Users lead sensor cables into an incubator through a port at its back, and the passage to that port crosses a compartment with 115 V electronics, which hands and cables must not reach. The passage is 120 mm wide and 194 mm high inside and runs 80 mm from a steel partition to the rear cover, which has an opening of the same size; this part closes one short and one long side, and a neighbour of the same outline, turned by 180°, closes the other two. Measured from the passage's centre, an M4 screw through the rear cover meets the part 111 mm away, beyond the middle of the short side; the air is dry, the only load is a hand's push, and 2,000 are made a year.

Two L-shaped halves close the passage, so each needs only one corner bend. This one is 1 mm galvanised sheet, punched and bent. It sits inside the cabinet in dry air and needs no paint.

All flanges turn outward, which keeps the full 120 × 194 mm free. Two of them, 16 mm wide, lie on the partition for spot welds.

The short side also has a 22 mm flange against the rear cover. It holds an extruded, tapped M4 collar, which gives the screw 2.1 mm of thread where the plain sheet would give 1 mm. The screw ties the cover down at the edge of its opening.

The long side stops 0.5 mm short of the neighbour's wall, so the halves meet without forcing each other, and 2.5 mm short of the cover. Both gaps are too narrow for a finger.

CAD program (build123d, mm):

```python
"""Port wall."""

from build123d import *

DEPTH = 651
SHEET = 1
REAR = DEPTH - SHEET
COLLAR_H = {3: 1.0, 4: 1.1, 5: 1.3}
PARTITION_Y = 570
RECESS_W = 120
RECESS_H = 194
RECESS_SCREW = RECESS_H / 2 + 14
WAYS = {"+X": (1, 0, 0), "-X": (-1, 0, 0), "+Y": (0, 1, 0), "-Y": (0, -1, 0), "+Z": (0, 0, 1), "-Z": (0, 0, -1)}
ACROSS = {"+X": "+Y", "-X": "-Y", "+Y": "-X", "-Y": "+X", "+Z": "+X", "-Z": "+X"}
UNDER = (Align.CENTER, Align.CENTER, Align.MAX)
CUT = Mode.SUBTRACT


def spot(way, level, place=(0, 0)):
    """A place on a face that looks that way; level is the face's own coordinate, place the other two."""
    origin = list(place)
    origin.insert("XYZ".index(way[1]), level)
    return Location(Plane(tuple(origin), WAYS[ACROSS[way]], WAYS[way]))


def holes(where, d, depth=3):
    with Locations(*where):
        Cylinder(d / 2, depth, align=UNDER, mode=CUT)


def collars(where, d, t=SHEET):
    """Extruded and tapped holes."""
    with Locations(*where):
        Cylinder((d + t) / 2, t + COLLAR_H[d], align=UNDER)
    holes(where, d, t + COLLAR_H[d])


def bent(axis, points, t, start, end, r=None):
    """Bent sheet along an axis. The metal lies to the left of the points; r is the inside radius."""
    line = [Vector(*point) for point in points]
    normals = [(b - a).normalized().rotate(Axis.Z, 90) for a, b in zip(line, line[1:])]
    pairs = list(zip(normals[:1] + normals, normals + normals[-1:]))
    far = [point + (m + n) * (t / (1 + m.dot(n))) for point, (m, n) in zip(line, pairs)]
    with BuildPart() as sheet:
        with BuildSketch(spot({"X": "+X", "Y": "-Y", "Z": "+Z"}[axis], start)) as section:
            Polygon(*line, *far[::-1], align=None)
            for a, b, (m, n) in list(zip(line, far, pairs))[1:-1]:
                for corner, more in zip((a, b), (t, 0) if m.cross(n).Z > 0 else (0, t)):
                    fillet(section.vertices().sort_by_distance(corner)[0], (r or t) + more)
        extrude(amount=end - start, dir=WAYS["+" + axis])
    return sheet.part


x, z, deep = RECESS_W / 2, RECESS_H / 2, REAR - PARTITION_Y
with BuildPart() as wall:
    add(bent("Y", [(-x, z), (x, z), (x, 0.5 - z)], SHEET, 2.5, deep - 2.5))
    add(bent("X", [(0, z + 16), (0, z), (deep, z), (deep, z + 22)], SHEET, 14 - x, x - 14))
    add(bent("Z", [(x, 20), (x, 0), (x + 16, 0)], SHEET, 14 - z, z - 14))
    collars([spot("+Y", deep, (0, RECESS_SCREW))], 4)

result = wall.part
```
